- This is the left-hand landing leg assembly of a 1 kg camera drone.
- Datum: floor z = 0; x outward from the craft's middle plane; y fore and aft from the skid's middle.
- Belly underside at z = 104.5. Two sockets at x = 30.8, y = ±20.5, each 6.8 × 5.4 mm and 12 mm deep.
- From each socket a recess 6.8 mm wide and 3.9 mm deep runs out to y = ±30.2, with a 1.8 mm pilot hole at y = ±26.8 for a 2.2 mm screw with a 1.8 mm high head.
- A camera plate reaches x = 32.5 between z = 70 and 75, and swings 2 mm sideways.
- Centre of mass: z = 120, y offset 0.5 mm. The craft must stand on an 8° slope.
- Landing: 30 N on this side alone.
- 20,000 a year.

The sockets lie further in than the camera plate's edge, so the legs must come down, step outward and pass it. Below the belly they bend out and then splay to x = 48.4 at the floor, clearing the plate by about 5 mm.

Both legs and the foot form one hoop, moulded in glass-filled nylon for stiffness. The leg is 6.4 mm wide and about 5 mm thick, with 0.6° of draft and 0.9 mm edge radii. At 15 N a leg and a 17.6 mm lever, the bending moment at the belly is 264 N·mm, about 8 MPa.

The foot is 58 mm long and flat for 22 mm either way. The slope asks 120 × tan 8° + 0.5 = 17.4 mm.

The leg ends fill the sockets and take the bending. A 2 mm tab on each lies in the recess with a 2.4 mm hole, so the screw only holds the skid up and its head stays inside the belly.

The part in FreeCAD (millimetres):

```python
"""Skid."""

import math
import FreeCAD as App
import Part
from FreeCAD import Vector

SEAM_Z = 129  # the shells' parting, above the floor; heights in the shells count from it
SCREW_CLEAR = 2.4
BOX_Z = -24.5
SKID_W, SKID_T, SKID_L, SKID_TOP_L, SKID_EDGE, SKID_DRAFT = 6.4, 5, 58, 46, 0.9, 0.6
SKID_HEEL, SKID_CORNER = 6.5, 6  # outer and inner radius at the foot, to stand on 10 degrees
SKID_X, SKID_KNEE, SKID_SHOULDER, SKID_FOOT_X, SKID_BEND, SKID_LEAN_TO = 30.8, 94, (40.2, 84.5), 48.4, 9, 76
SKID_SOCKET = 12
TAB_T = 2
TAB_SEAT = 3.9
TAB_END = 30
TAB_SCREW = 26.8
SKID_TOP, TAB_TOP = SEAM_Z + BOX_Z + SKID_SOCKET, SEAM_Z + BOX_Z + TAB_SEAT
SKID_Y = (SKID_TOP_L - SKID_T) / 2


def tan(degrees):
    return math.tan(math.radians(degrees))


def rounded_line(points, radii, normal, aside):
    """The edges of an open polyline with rounded corners, moved aside in the plane with this normal."""
    edges = []
    start = points[0] + (points[1] - points[0]).normalize().cross(normal) * aside
    for before, corner, after, radius in zip(points, points[1:], points[2:], radii):
        come, go = (corner - before).normalize(), (after - corner).normalize()
        half = come.getAngle(go) / 2
        setback = radius * math.tan(half)
        first = corner - come * setback + come.cross(normal) * aside
        middle = corner + (go - come).normalize() * (radius / math.cos(half) - radius)
        middle = middle + (come + go).normalize().cross(normal) * aside
        last = corner + go * setback + go.cross(normal) * aside
        edges += [Part.makeLine(start, first), Part.Arc(first, middle, last).toShape()]
        start = last
    end = points[-1] + (points[-1] - points[-2]).normalize().cross(normal) * aside
    edges.append(Part.makeLine(start, end))
    return edges


def skid_line(aside):
    """The middle of a skid's leg seen from the front, run on past the foot, or a line beside it."""
    splay = (SKID_FOOT_X - SKID_SHOULDER[0]) / SKID_SHOULDER[1]
    points = [(SKID_X, SKID_TOP), (SKID_X, SKID_KNEE), SKID_SHOULDER, (SKID_FOOT_X + 30 * splay, -30)]
    return rounded_line([Vector(x, -SKID_L, z) for x, z in points], [SKID_BEND] * 2, Vector(0, 1, 0), aside)


def skid_outline(x, inset, sole, corner, shrink):
    """A skid seen from the side: its legs lean together from the foot up to SKID_LEAN_TO, and run on upright."""
    side = [(SKID_TOP_L / 2 - inset, SKID_TOP + 10 + inset), (SKID_TOP_L / 2 - inset, SKID_LEAN_TO), (SKID_L / 2 - inset, sole)]
    points = [Vector(x, y, z) for y, z in side + [(-y, z) for y, z in side[::-1]]]
    edges = rounded_line(points, [60, corner, corner, 60], Vector(1, 0, 0), shrink)
    edges.append(Part.makeLine(edges[-1].Vertexes[-1].Point, edges[0].Vertexes[0].Point))
    return Part.Wire(edges)


def is_flank(face):
    u0, u1, v0, v1 = face.ParameterRange
    return abs(face.normalAt((u0 + u1) / 2, (v0 + v1) / 2).x) > 0.5


inner, reach = SKID_X - SKID_W / 2, SKID_FOOT_X + SKID_W - SKID_X + SKID_W / 2
sink, thin = (SKID_FOOT_X - SKID_W / 2 - inner) * tan(SKID_DRAFT), SKID_T - reach * tan(SKID_DRAFT)

outside = Part.makeLoft([
    skid_outline(inner, 0, -sink, SKID_HEEL, 0),
    skid_outline(inner + reach, 0, -sink, SKID_HEEL, reach * tan(SKID_DRAFT)),
], True, True)
opening = Part.makeLoft([
    skid_outline(inner + reach, thin, thin - sink, SKID_CORNER, 0),
    skid_outline(inner - 1, thin, thin - sink, SKID_CORNER, (reach + 1) * tan(SKID_DRAFT)),
], True, True)

left, right = skid_line(SKID_W / 2), skid_line(-SKID_W / 2)
top = Part.makeLine(right[0].Vertexes[0].Point, left[0].Vertexes[0].Point)
bottom = Part.makeLine(left[-1].Vertexes[-1].Point, right[-1].Vertexes[-1].Point)
band = Part.Face(Part.Wire(left + [bottom] + right[::-1] + [top])).extrude(Vector(0, 2 * SKID_L, 0))
skid = outside.cut(opening).common(band)

flanks = [face for face in skid.Faces if is_flank(face)]
rims = [
    edge for edge in skid.Edges
    if sum(edge.isSame(other) for face in flanks for other in face.Edges) == 1
    and edge.CenterOfMass.z < SKID_TOP - 0.1
]
skid = skid.makeFillet(SKID_EDGE, rims)

tabs = []
for hand in (-1, 1):
    corner = Vector(SKID_X - (SKID_W - 0.4) / 2, min(hand * SKID_Y, hand * TAB_END), TAB_TOP - TAB_T)
    tab = Part.makeBox(SKID_W - 0.4, TAB_END - SKID_Y, TAB_T, corner)
    tab = tab.makeFillet(SKID_EDGE, [e for e in tab.Edges if e.BoundBox.ZLength > TAB_T / 2])
    hole = Part.makeCylinder(SCREW_CLEAR / 2, TAB_T + 2, Vector(SKID_X, hand * TAB_SCREW, TAB_TOP - TAB_T - 1))
    tabs.append(tab.cut(hole))

result = skid.multiFuse(tabs).removeSplitter()
Part.show(result)
```
